All the string pull of a bowed lyre ends in a loop of cord round one pin in the tail of its soundbox.

- Hole: 9 mm diameter, square through a hardwood tail wall 18 mm thick.
- Cord: 2 mm braid, looped round the pin and drawn sideways, toward the front of the instrument, with 450 N. The load is steady for years.
- The loop has no knot at the pin. It must not slip off or work its way into the wall, and it has to go on by hand.
- Room: up to 20 mm outside the wall, in a case with soft lining.
- The pin must not turn or pull out.
- Quantity: 40 a year.

The pull is sideways, so the pin works as a short cantilever and the cord should sit close to the wall. A collar 12 mm across and 2 mm thick seats against the wall. Next comes a waist 9 mm across and 3 mm long, wider than the cord, and then a 14 mm button that keeps the loop on.

At worst the cord lies against the button, 4 mm from the wall. The shank sees 450 × 4 / 70 = 26 MPa there, about a quarter of what dense rosewood stands in bending.

The shank is 8.92 mm across and 18 mm long, so it fills the hole with a thin film of glue. A 0.8 mm chamfer leads it in. The pin stands 12 mm out and ends in a dome, which is kind to the case. It is turned from dowel: shank, collar and waist first, then the dome while the shank is held.

The part in FreeCAD (millimetres):

```python
"""End pin. Stands on its collar; the shank points down."""

import math

import FreeCAD as App
import Part
from FreeCAD import Vector

TAIL_WALL = 18
BUTTON_D, PIN_STANDS = 14, 12
PIN_D = 9
PIN_PLAY = 0.08
PIN_CHAMFER = 0.8
PIN_COLLAR_D, PIN_COLLAR, PIN_WAIST_D, PIN_WAIST, BUTTON_RIM = 12, 2, 9, 3, 2

shank, waist, button = (PIN_D - PIN_PLAY) / 2, PIN_COLLAR + PIN_WAIST, BUTTON_D / 2
rise = PIN_STANDS - waist - BUTTON_RIM
dome = (button**2 + rise**2) / (2 * rise)  # radius of the button's domed top
dome_mid = Vector(button / 2, 0, PIN_STANDS - dome + math.sqrt(dome**2 - (button / 2) ** 2))

top = Vector(0, 0, PIN_STANDS)
rim = Vector(button, 0, waist + BUTTON_RIM)
outline = Part.makePolygon([
    top,
    Vector(0, 0, -TAIL_WALL),
    Vector(shank - PIN_CHAMFER, 0, -TAIL_WALL),
    Vector(shank, 0, PIN_CHAMFER - TAIL_WALL),
    Vector(shank, 0, 0),
    Vector(PIN_COLLAR_D / 2, 0, 0),
    Vector(PIN_COLLAR_D / 2, 0, PIN_COLLAR),
    Vector(PIN_WAIST_D / 2, 0, PIN_COLLAR),
    Vector(PIN_WAIST_D / 2, 0, waist),
    Vector(button, 0, waist),
    rim,
])
arc = Part.Arc(rim, dome_mid, top).toShape()
profile = Part.Face(Part.Wire(outline.Edges + [arc]))

result = profile.revolve(Vector(0, 0, 0), Vector(0, 0, 1), 360)
Part.show(result)
```
